This plate closes a welded pedestal and is the seat of a 145 kg robot arm, which tilts it with up to 1.5 kN m and twists it with 900 N m; we need 60 a year. Seen from its centre, the arm's cast foot is 320 mm square with R35 corners, has four M16 screws on a 260 mm square that reach 18 mm below the seat, a Ø46 cable way in the middle, and two Ø10 dowel holes 100 mm to front and rear, one for a round dowel and one for a relieved dowel with a 6 mm shank. Underneath stands a column 300 mm across the flats, its corners cut by 60 mm, and the seat must be flat once the two are joined.

Welding to the column will warp any plate, so the seat has to be cut afterwards. I laser-cut a 20 mm blank of S235, weld it on, then face it to 18 mm, which is the full reach of the M16 screws.

It is 324 mm square with R35 corners, 2 mm proud of the arm's foot all round. The M16 axes lie 14 mm outside the column's cut corners, so the threads miss both wall and weld. Tilting puts 1,500 / (2 x 0.26) = 2.9 kN on each screw, which is little for M16.

The dowel holes differ: Ø10 for the round one, Ø6 for the relieved one's shank. A Ø120 hole keeps the cables off its edge.

The eight Ø5.5 holes on a 216 mm circle, which have Ø15 pockets in the upper face, were meant for the mill's clamping screws, but on the welded column these have only a hollow below them and nothing to pull on. The mill must hold the column by its foot instead, with M12 screws through the four Ø13.5 holes on a 266 mm square there; leave the eight holes and their pockets out before the plate is made.

CAD program (build123d, mm):

```python
"""Top plate. Face, threads and dowel holes are cut on the welded column; the threads lie outside its wall and seam."""

import math
from build123d import *

PITCH = {3: 0.5, 4: 0.7, 5: 0.8, 6: 1, 8: 1.25, 10: 1.5, 12: 1.75, 16: 2}  # ISO 261 coarse
FOOT = 320
FOOT_R = 35
FOOT_HOLES = 260
CLAMP_HOLES, CLAMP_POCKET = (216, 8, 5.5), (15, 6)  # meant for the mill's clamping screws, which find no hold over the hollow column: to be left out
DOWEL = (10, 24)
DOWEL_PITCH = 200
DOWEL_SHANK = 6
TOP_T = 18
TOP_W = FOOT + 4
TOP_WAY = 120
DOWN = (Align.CENTER, Align.CENTER, Align.MAX)


def polar(r, angle):
    return r * math.cos(math.radians(angle)), r * math.sin(math.radians(angle))


def ring_of(pcd, n, start=None):
    """The places of a bolt circle; unless told otherwise it straddles the x axis."""
    return [Pos(*polar(pcd / 2, (180 / n if start is None else start) + k * 360 / n)) for k in range(n)]


def corners(w, h):
    return [Pos(x * w / 2, y * h / 2) for x in (-1, 1) for y in (-1, 1)]


def drill(d, depth):
    """A hole down from each current location."""
    Cylinder(d / 2, depth, align=DOWN, mode=Mode.SUBTRACT)


def tap(m, depth, blind=True):
    """A tapped hole; a blind one is drilled three pitches deeper."""
    drill(m, depth)
    if blind:
        drill(m - PITCH[m], depth + 3 * PITCH[m])


def half_section(points, plane=Plane.XZ):
    """The sketch of a turned piece, from points (radius, height); a third number rounds or, if negative, chamfers that corner."""
    with BuildSketch(plane) as sketch:
        with BuildLine():
            Polyline(*[p[:2] for p in points], close=True)
        make_face()
        for p in points:
            if len(p) > 2 and p[2]:
                corner = sketch.vertices().sort_by_distance((p[0], p[1], 0))[0]
                fillet(corner, p[2]) if p[2] > 0 else chamfer(corner, -p[2])
    return sketch.sketch


def turned(points):
    with BuildPart() as part:
        revolve(half_section(points), Axis.Z)
    return part.part


def clamp_pocket():
    r, deep = CLAMP_POCKET[0] / 2, CLAMP_POCKET[1]
    return turned([(0, 0), (r, 0), (r, deep), (0, deep + 0.6 * r)])


def plate(w, h, t, r=0, holes=()):
    """A flat plate on z = 0; holes: (diameter, places)."""
    with BuildPart() as part:
        with BuildSketch():
            RectangleRounded(w, h, r) if r else Rectangle(w, h)
            for d, places in holes:
                with Locations(*places):
                    Circle(d / 2, mode=Mode.SUBTRACT)
        extrude(amount=t)
    return part.part


CENTRE = [Pos()]
TOP_DOWELS = [Pos(0, way * DOWEL_PITCH / 2) for way in (-1, 1)]
TOP_CLAMPS = ring_of(*CLAMP_HOLES[:2])


def top_plate_blank(t):
    return plate(TOP_W, TOP_W, t, FOOT_R, [(TOP_WAY, CENTRE)])


with BuildPart() as top:
    add(top_plate_blank(TOP_T))
    with Locations((0, 0, TOP_T)):
        with Locations(*corners(FOOT_HOLES, FOOT_HOLES)):
            tap(16, TOP_T, blind=False)
        for at, d in zip(TOP_DOWELS, (DOWEL[0], DOWEL_SHANK)):
            with Locations(at):
                drill(d, TOP_T)
        with Locations(*TOP_CLAMPS):
            drill(CLAMP_HOLES[2], TOP_T)
            add(clamp_pocket().rotate(Axis.X, 180), mode=Mode.SUBTRACT)

result = top.part
```
